This is the body of a servo motor that bolts to an oil-filled robot gearbox. z = 0 is the mounting face, forward positive.

- Gearbox: 155 square pad, corners turned to 186; bore 136 H7 to z 56, then 115 to z 75; four M10 screws on 165 at 45°, put in from behind; O-ring of 2.5 cord on 144.
- Stator: ground to 120.2, z 20 to −45; must not turn up to 150 °C. Its insulation reaches z 36 between 109 and 115 across, its coils z 30.
- Front bearing: 72 across, z 33 to 52.
- Front cover: 94 across, rear face z 58.5, face z 67.5; spigot 71.955 × 6.5, with an O-ring, enters the bearing seat and meets the outer ring at z 52; three M5 on 82 at 90°, 210°, 330°. Oil reaches these screws.
- Rear shield: joint z −68, spigot 120.97 × 7; four M5 on 133 at 30°, 150°, 210°, 330°; 4 mm dowel at 270°.

Peak: 30 N m, 5.3 kN across the bearing, 1.4 kN thrust both ways. 3,000 a year.

The thick flange beside a thin barrel suits A356 gravity die cast with risers, and 3,000 a year carries the steel mould. Outer walls have 2° of draft.

The stator seat is 120, so the core shrinks in by 0.2. A rise of 130 K takes back about 0.15, and the fit still grips. The wall over it is 5.3 at its thinnest. As the fit swells the barrel, the 136 pilot, 4 high, is finished with the stator in.

A 60° V groove, 3.2 deep, leaves the cord 0.55 proud. Spot faces of 22 give the M10 washers flat seats on the cast back.

The bearing seat is 71.985 across, with a shoulder at z 33 for rearward thrust and a shallow groove for retaining compound. The recess floor lies at z 58.2, 0.3 behind the cover, so the screws clamp the bearing. Their threads are blind, which keeps oil out of the winding chamber.

The part in CadQuery (millimetres):

```python
"""Housing."""

import cadquery as cq
from math import acos, atan2, cos, degrees, hypot, radians, sin, tan

FLANGE_W, FLANGE_D, FLANGE_T = 155, 186, 12
MOUNT_CIRCLE, MOUNT_HOLE, MOUNT_SEAT_D, MOUNT_SEAT_Z = 165, 11.5, 22, 1 - FLANGE_T  # for M10 cap screws on ISO 7089 washers
PILOT_D, PILOT_Z = 136, 4  # the stator's shrink fit swells the barrel, so the pilot is turned to size last, with the stator in
GROOVE_D, GROOVE_DEPTH, GROOVE_ANGLE = 144, 3.2, 60  # depth +-0.05 from the turned face, flanks Ra 1.6
BARREL_D, SHOULDER_Z = 132, 51
NOSE_D, NOSE_Z, NOSE_CHAMFER = 104, 68, 1.2
RECESS_D, RECESS_Z = 95, 58.2
DRAFT = 2
CORNERS = (45, 135, 225, 315)
REAR_D, JOINT_Z, SPIGOT_D = 130, -68, 121
STATOR_SEAT_D, CHAMBER_D, CHAMBER_Z = 120, 116, 44.5
FRONT_HUB_D, FRONT_HUB_Z, SHOULDER_HOLE_D = 82, 30, 63
JOINT_CIRCLE, JOINT_BOSS_R, JOINT_ANGLES = 133, 5.5, (30, 150, 210, 330)  # the bosses stand clear of the mounting screws
DOWEL_D = 4
DOWEL_ANGLE = 270
DOWEL_DEPTH = 6
DOWEL_CLEAR_D = 4.3
DOWEL_SEAT_D = DOWEL_D - 0.02  # reamed
COVER_SPIGOT_L = 6.5
COVER_GAP = 0.3  # the cover stands clear of the recess's floor, so that its screws clamp the front bearing's outer ring
COVER_Z = RECESS_Z + COVER_GAP  # as they draw it over this gap, its screws are tightened in turn to 2.5 N m and no more
COVER_CIRCLE, COVER_ANGLES = 82, (90, 210, 330)
M5 = (5.5, 4.2, 10, 11.4)
JOINT_M5 = (*M5[:2], 12, 14)
DOWEL_HOLE = (DOWEL_CLEAR_D, DOWEL_D - 0.2, DOWEL_DEPTH + 0.5, DOWEL_DEPTH + 1.5)  # reamed
FRONT_BEARING = (30, 72, 19)
FRONT_SEAT_D = FRONT_BEARING[1] - 0.015  # the middle of M6
FRONT_BEARING_Z = COVER_Z - COVER_SPIGOT_L - FRONT_BEARING[2]
GLUE_GROOVE, GLUE_GROOVE_DEPTH = (39, 42), 0.5  # filled with retaining compound, which keeps the outer ring from creeping in the warm housing
SHEET_T, SHEETS, CORE_Z = 0.5, 130, 20
CORE_L = SHEETS * SHEET_T
CORE_BACK_Z = CORE_Z - CORE_L


def slope(angle):
    return tan(radians(angle))


def polar(radius, angle, centre=(0, 0)):
    return centre[0] + radius * cos(radians(angle)), centre[1] + radius * sin(radians(angle))


def on_circle(diameter, angles, z=0):
    return [(*polar(diameter / 2, angle), z) for angle in angles]


def outline(points):
    """A polygon. A third number rounds that corner or, if negative, chamfers it."""
    corners = [point[:2] for point in points]
    sketch = cq.Sketch().polygon([*corners, corners[0]])
    for x, y, size in (point for point in points if len(point) == 3 and point[2]):
        sketch = sketch.reset().vertices(cq.selectors.NearestToPointSelector((x, y, 0)))
        sketch = sketch.fillet(size) if size > 0 else sketch.chamfer(-size)
    return sketch.reset()


def turned(points):
    """A solid of revolution about the axis, from points (radius, z)."""
    return cq.Workplane("XZ").placeSketch(outline(points)).revolve(360, (0, 0, 0), (0, 1, 0))


def tapped_hole(diameter, thread):
    """A blind tapped hole that goes down from z = 0, with its core hole and the drill's point."""
    _, core, tapped, drilled = thread
    return turned([(0, 0), (diameter / 2, 0), (diameter / 2, -tapped), (core / 2, -tapped), (core / 2, -drilled), (0, -drilled - core / 2 * slope(31))])


def placed(tool, points):
    shape = tool.val()
    return cq.Workplane("XY").pushPoints(points).eachpoint(lambda loc: shape.moved(loc), True)


def lugged(z, blend=3):
    """The rear barrel's outline at z: a circle with lugs that are blended into it. It grows with the draft toward the flange."""
    grow = (z - JOINT_Z) * slope(DRAFT)
    barrel, lug_r, blend_r = REAR_D / 2 + grow, JOINT_BOSS_R + grow, blend - grow
    lug_circle, blend_circle = JOINT_CIRCLE / 2, barrel + blend_r
    # Angles of the blend's centre, seen from the axis and from the lug's centre
    a = degrees(acos((blend_circle**2 + lug_circle**2 - (lug_r + blend_r) ** 2) / (2 * blend_circle * lug_circle)))
    x, y = polar(blend_circle, a)
    b = degrees(atan2(y, x - lug_circle))
    angles = sorted((*JOINT_ANGLES, DOWEL_ANGLE))
    wire = cq.Workplane("XY", origin=(0, 0, z)).moveTo(*polar(barrel, angles[0] - a))
    for angle, following in zip(angles, (*angles[1:], angles[0] + 360)):
        lug = polar(lug_circle, angle)
        before, after = polar(blend_circle, angle - a), polar(blend_circle, angle + a)
        wire = (
            wire.threePointArc(polar(blend_r, angle - (a + b) / 2 + 180, before), polar(lug_r, angle - b, lug))
            .threePointArc(polar(lug_r, angle, lug), polar(lug_r, angle + b, lug))
            .threePointArc(polar(blend_r, angle + (a + b) / 2 + 180, after), polar(barrel, angle + a))
            .threePointArc(polar(barrel, (angle + following) / 2), polar(barrel, following - a))
        )
    return wire.close().val()


def barrel_r(z):
    return BARREL_D / 2 - z * slope(DRAFT)


def nose_r(z):
    return NOSE_D / 2 + (NOSE_Z - z) * slope(DRAFT)


V_GROOVE = [(GROOVE_D / 2 + GROOVE_DEPTH * slope(GROOVE_ANGLE / 2), 0), (GROOVE_D / 2, -GROOVE_DEPTH), (GROOVE_D / 2 - GROOVE_DEPTH * slope(GROOVE_ANGLE / 2), 0)]
SHOULDER = [(barrel_r(SHOULDER_Z), SHOULDER_Z, 4), (nose_r(SHOULDER_Z), SHOULDER_Z, 3)]
CHAMBER = [(FRONT_HUB_D / 2, FRONT_HUB_Z, 2), (FRONT_HUB_D / 2 + 0.8, CHAMBER_Z, 3), (CHAMBER_D / 2 - 0.8, CHAMBER_Z, 3)]


def ring_groove(inner_r, outer_r, flanks):
    return turned([(inner_r, flanks[0]), (outer_r, flanks[0]), (outer_r, flanks[1]), (inner_r, flanks[1])])


def rear_barrel():
    """The barrel behind the flange with its five bosses, solid."""
    return cq.Workplane(obj=cq.Solid.makeLoft([lugged(JOINT_Z), lugged(1 - FLANGE_T)], True))


def at_flange_root(edge):
    """Whether the rear barrel meets the flange at this edge."""
    centre = edge.Center()
    return abs(centre.z + FLANGE_T) < 0.01 and hypot(centre.x, centre.y) < FLANGE_W / 2 - 2


bearing_r = FRONT_SEAT_D / 2

# Flange, and the barrel behind it
flange_back_w = FLANGE_W - 2 * FLANGE_T * slope(DRAFT)
housing = (
    cq.Workplane("XY", origin=(0, 0, -FLANGE_T))
    .rect(flange_back_w, flange_back_w)
    .workplane(offset=FLANGE_T)
    .rect(FLANGE_W, FLANGE_W)
    .loft()
    .intersect(cq.Workplane("XY").circle(FLANGE_D / 2).extrude(2 * FLANGE_T, both=True))
    .union(rear_barrel())
)
housing = housing.edges().filter(at_flange_root).fillet(2)

# Pilot, barrel and nose
housing = housing.union(
    turned([(0, 0), (PILOT_D / 2, 0), (PILOT_D / 2, PILOT_Z, -0.5), (barrel_r(PILOT_Z), PILOT_Z, 1), *SHOULDER, (NOSE_D / 2, NOSE_Z, -NOSE_CHAMFER), (0, NOSE_Z)])
).cut(turned(V_GROOVE))

# Cover recess, bearing seat, winding chamber, stator seat and the rear shield's register
housing = housing.cut(
    turned([(0, NOSE_Z), (RECESS_D / 2 + 0.5, NOSE_Z), (RECESS_D / 2, NOSE_Z - 0.5), (RECESS_D / 2, RECESS_Z, 0.4), (bearing_r + 0.6, RECESS_Z), (bearing_r, RECESS_Z - 1.2),
            (bearing_r, FRONT_BEARING_Z, 0.4), (SHOULDER_HOLE_D / 2, FRONT_BEARING_Z), (SHOULDER_HOLE_D / 2, FRONT_HUB_Z), *CHAMBER,
            (CHAMBER_D / 2, CORE_Z), (STATOR_SEAT_D / 2, CORE_Z), (STATOR_SEAT_D / 2, CORE_BACK_Z - 1), (SPIGOT_D / 2, CORE_BACK_Z - 3),
            (SPIGOT_D / 2, JOINT_Z + 1.5), (SPIGOT_D / 2 + 0.6, JOINT_Z), (0, JOINT_Z)])
).cut(ring_groove(bearing_r - 1, bearing_r + GLUE_GROOVE_DEPTH, GLUE_GROOVE))

# Mounting holes, spot-faced from behind
housing = housing.cut(
    cq.Workplane("XY").pushPoints(on_circle(MOUNT_CIRCLE, CORNERS)).circle(MOUNT_HOLE / 2).extrude(1.5 * FLANGE_T, both=True)
).cut(
    cq.Workplane("XY").pushPoints(on_circle(MOUNT_CIRCLE, CORNERS, MOUNT_SEAT_Z)).circle(MOUNT_SEAT_D / 2).extrude(-FLANGE_T)
)

# Threads for both ends, and the dowel's hole
joint_hole = tapped_hole(5, JOINT_M5).rotate((0, 0, 0), (1, 0, 0), 180)
dowel_hole = tapped_hole(DOWEL_SEAT_D, DOWEL_HOLE).rotate((0, 0, 0), (1, 0, 0), 180)
housing = (
    housing.cut(placed(tapped_hole(5, M5), on_circle(COVER_CIRCLE, COVER_ANGLES, RECESS_Z)))
    .cut(placed(joint_hole, on_circle(JOINT_CIRCLE, JOINT_ANGLES, JOINT_Z)))
    .cut(placed(dowel_hole, on_circle(JOINT_CIRCLE, [DOWEL_ANGLE], JOINT_Z)))
)

result = housing
```
